Join the left end of a robot's level crossbar to a hollow upright that leans back 15 degrees. Taking the centre of the bar's end face as datum, the bar is 54 × 30 mm with M6 threads at ±21.5 mm fore and aft and ±9.5 mm in height; the upright's centreline runs up through the datum and its foot, sawn level, begins 110 mm along it, with a cell inside that measures 29 mm fore and aft and 19 mm across, starting at the plane of the bar's end. The upright's inner wall is 6 mm thick and has two countersunk holes for M6 screws, 135 and 168 mm up the centreline. A plastic side cover with a 7.4 mm boss is also held here, 76 mm up the centreline, by a 3.5 mm tapping screw from inboard. At a door step the upright bends the joint fore and aft with up to 88 N m; 2,000 are needed a year.

The part turns a level flange into a leaning spigot, which would take much milling. As a die casting in A380 it comes out near its final shape, and 2,000 a year pays for the die.

A 5 mm pad covers the bar's end and takes four M6 screws. From it a ribbed neck rises to level shoulders on which the upright's foot stands. The spigot goes on about 74 mm into the cell, 28.4 mm wide and 18.6 mm deep, so it slides in with 0.3 mm a side. Two M6 threads in cored bosses, 33 mm apart, pull the upright's inner wall against it.

The spigot is open on its outer face, with ribs beside and between the pockets that are about 3.6 mm thick at mid-depth, to keep the walls even and let the die draw. Its modulus is about 1,740 mm³, so 88 N m gives some 50 MPa. The cover's boss reaches into a pocket in the neck, where its screw has a 3.9 mm hole.

CAD program (CadQuery, mm):

```python
"""Left connector. z runs up along the leaning upright, x to the robot's right; the centre of the bar's end face lies at (-224, -0.2, -100.1)."""

import math
import cadquery as cq

SHEET_T = 2.28
FREE = {3: 3.4, 3.5: 3.9, 4: 4.5, 4.8: 5.5, 5: 5.5, 6: 6.6, 10: 10.5}  # clearance holes, ISO 273
SIDES = (1, -1)  # right, left
RIGHT = (1, 0, 0)
LEFT = (-1, 0, 0)
LEAN, FRAME_Y = 15, 195
FOOT_SEAM = 308
POST_HALF = 36
CELL_IN = 224
CELL_HALF = 14.5
FOOT_HOLES = [(0, 35), (0, 68)]
FRAME = cq.Location((0, FRAME_Y, 0), (1, 0, 0), LEAN)
FOOT = FRAME * cq.Location((0, 0, FOOT_SEAM))
DECK_TOP = 258
FAIRING_BOSS = -24
SPACER = 40
DECK_Z = DECK_TOP - SHEET_T
CROSSBAR = (54, 30)
CROSSBAR_Y = 141
PORT_R = 5.5
CROSSBAR_TOP = DECK_Z - SPACER
CROSSBAR_Z = CROSSBAR_TOP - CROSSBAR[1] / 2
CROSSBAR_PORTS = [(s * (CROSSBAR[0] / 2 - PORT_R), t * (CROSSBAR[1] / 2 - PORT_R)) for s in SIDES for t in SIDES]
CONNECTOR_WEB, CONNECTOR_RIB, CONNECTOR_DEPTH, TONGUE = 5, 3.6, 18.6, 84


def tan(angle):
    return math.tan(math.radians(angle))


def rounded(points):
    """A polygon of (x, y) or (x, y, corner radius), counter-clockwise."""
    outline = cq.Wire.makePolygon([(p[0], p[1], 0) for p in points], close=True)
    for x, y, r in (p for p in points if len(p) == 3):
        corner = min(outline.Vertices(), key=lambda v: math.hypot(v.X - x, v.Y - y))
        outline = outline.fillet2D(r, [corner])
    return outline


def drafted(outline, start, depth, draft):
    """A prism on an outline in (y, z), from start along x, that narrows by the draft."""
    end = outline.offset2D(-abs(depth) * tan(draft), "intersection")[0]
    prism = cq.Solid.makeLoft([outline, end.moved(cq.Location((0, 0, depth)))], True)
    return cq.Workplane(obj=prism.moved(cq.Location(cq.Plane((start, 0, 0), (0, 1, 0), (1, 0, 0)))))


def peg(at, way, d, length, draft):
    """A round boss, pin or hole that widens along its way by the draft."""
    return cq.Workplane(obj=cq.Solid.makeCone(d / 2, d / 2 + length * tan(draft), length, cq.Vector(*at), cq.Vector(*way)))


def point(place, *at):
    return (place * cq.Location(at)).toTuple()[0]


def make_right_connector():
    """Joins an end of the crossbar to the cell of an upright."""
    half = CELL_HALF - 0.3
    pad = cq.Location((*point(FOOT.inverse, 0, CROSSBAR_Y, CROSSBAR_Z)[1:], 0), (0, 0, 1), -LEAN)
    edge = [(8, -114), (half + 2.5, -45), (half + 2.5, 0), (half, 0), (half, TONGUE - 4), (half - 2, TONGUE)]

    web = rounded([(-28, -16, 5), (28, -16, 5), (28, 16, 5), (0, 62), (-31, 54)]).moved(pad)
    connector = drafted(web, CELL_IN, CONNECTOR_WEB, 2)

    outline = edge + [(-y, z) for y, z in edge[::-1]]
    outline = rounded([(y, z or (POST_HALF - y) * tan(LEAN)) for y, z in outline])  # level shoulders under the upright
    connector = connector.union(drafted(outline, CELL_IN, CONNECTOR_DEPTH, 1.2))

    pockets = [[(-4.8, -110, 3), (4.8, -110, 3), (half - 1, -47, 3), (1 - half, -47, 3)]]
    for w, low, high in (
        (half + 2.5 - CONNECTOR_RIB, FAIRING_BOSS - 39 / 2, FAIRING_BOSS + 39 / 2),
        (half - CONNECTOR_RIB, -1, 18),
        (half - CONNECTOR_RIB, 21, 50),
        (half - CONNECTOR_RIB, 53, TONGUE - 4),
    ):
        pockets.append([(-w, low, 3), (w, low, 3), (w, high, 3), (-w, high, 3)])
    for points in pockets:
        pocket = drafted(rounded(points), CELL_IN + CONNECTOR_DEPTH, CONNECTOR_WEB - CONNECTOR_DEPTH, 2.5)
        connector = connector.cut(pocket.faces("<X").edges().fillet(1))

    for y, z in FOOT_HOLES:
        connector = connector.union(peg((CELL_IN + 15, y, z), LEFT, 12, 11, 2.5))
    connector = connector.cut(cq.Workplane("YZ", origin=(CELL_IN, 0, 0)).pushPoints(FOOT_HOLES).circle(6 / 2).extrude(15))
    for port in CROSSBAR_PORTS:
        connector = connector.cut(peg((CELL_IN, *point(pad, *port, 0)[:2]), RIGHT, FREE[6], CONNECTOR_WEB, 2))
    return connector.cut(peg((CELL_IN, 0, FAIRING_BOSS), RIGHT, FREE[3.5], CONNECTOR_WEB, 2))


part = make_right_connector()

result = part.mirror("YZ")
```
